In the front suspension of a small electric van, a pair of these parts joins the steering pivot's sleeve to the two wishbones. The sleeve is steel, vertical, 40 mm in diameter and 75.6 mm long. Taking its axis and mid-height as datum, the wishbone pivots lie 55 mm inboard, 85 mm above and below, on M10 bolts that run fore and aft. The pair stands 40 mm apart, one on each side of the sleeve. Beyond 42 mm above and below mid-height, a fork that steers up to 41° needs the space out from 20 mm inboard of the axis. In a hard stop the lower pivot pushes with 4.2 kN along its bolt, shared by the pair, and the upper one with 2.1 kN the other way. Road spray reaches it. We need 240 a year.

The stop bends each plate sideways, so thickness matters most. I take 10 mm S355, which welds well to the sleeve. The lower pivot gives each plate 2.1 kN, 52 mm below the start of the neck. There the plate is about 41 mm wide, so the stress is 2,100 x 52 / (41 x 10²/6), about 160 MPa against a yield of 355. The 66 mm high strip beside the sleeve has less in hand, because both pivots twist it the same way: 2,100 x 85 + 1,050 x 85 = 268,000 N mm. The shear there is 268,000 / (0.3 x 66 x 10²), about 135 MPa against a yield in shear of 205, so 10 mm holds. Both sums ignore the help of the bolted pair acting as a frame.

Laser cutting gives outline and holes in one pass with no tool. The holes are 10.5 mm for the M10 bolts. Next to the sleeve the plate is only 66 mm high, which leaves a straight edge to weld within the sleeve's length. Above and below that neck the outline steps back to at least 22 mm inboard of the axis, so the steering fork swings past. The ends are rounded at 17 mm. Paint keeps the spray off.

CAD program (CadQuery, mm):

```python
"""Upright cheek. x runs outboard from the van's middle, so the sleeve's axis is at x = 390; z = 0 is the sleeve's mid-height, and y = 0 the middle of the plate's thickness."""

import cadquery as cq

TYRE_R = 255
PLATE_T = 10
ARM_OUT = 335
WISHBONE_Z = (170, 340)
KINGPIN = 390


def make_upright_cheek():
    low, high = WISHBONE_Z[0] - TYRE_R - 19, WISHBONE_Z[1] - TYRE_R + 19
    return (
        cq.Workplane("XZ")
        .polyline([
            (ARM_OUT - 18, low),
            (362, low),
            (368, -33),
            (KINGPIN + 4, -33),
            (KINGPIN + 4, 33),
            (368, 33),
            (362, high),
            (ARM_OUT - 18, high),
            (ARM_OUT - 4, 0),
        ])
        .close()
        .pushPoints([(ARM_OUT, z - TYRE_R) for z in WISHBONE_Z])
        .circle(10.5 / 2)
        .extrude(PLATE_T / 2, both=True)
        .edges("|Y").edges("<Z or >Z").fillet(17)
        .edges("|Y").edges(cq.selectors.BoxSelector((367, -1, -34), (369, 1, 34))).fillet(5)
        .edges("|Y").edges(cq.selectors.NearestToPointSelector((ARM_OUT - 4, 0, 0))).fillet(60)
    )


result = make_upright_cheek()
```
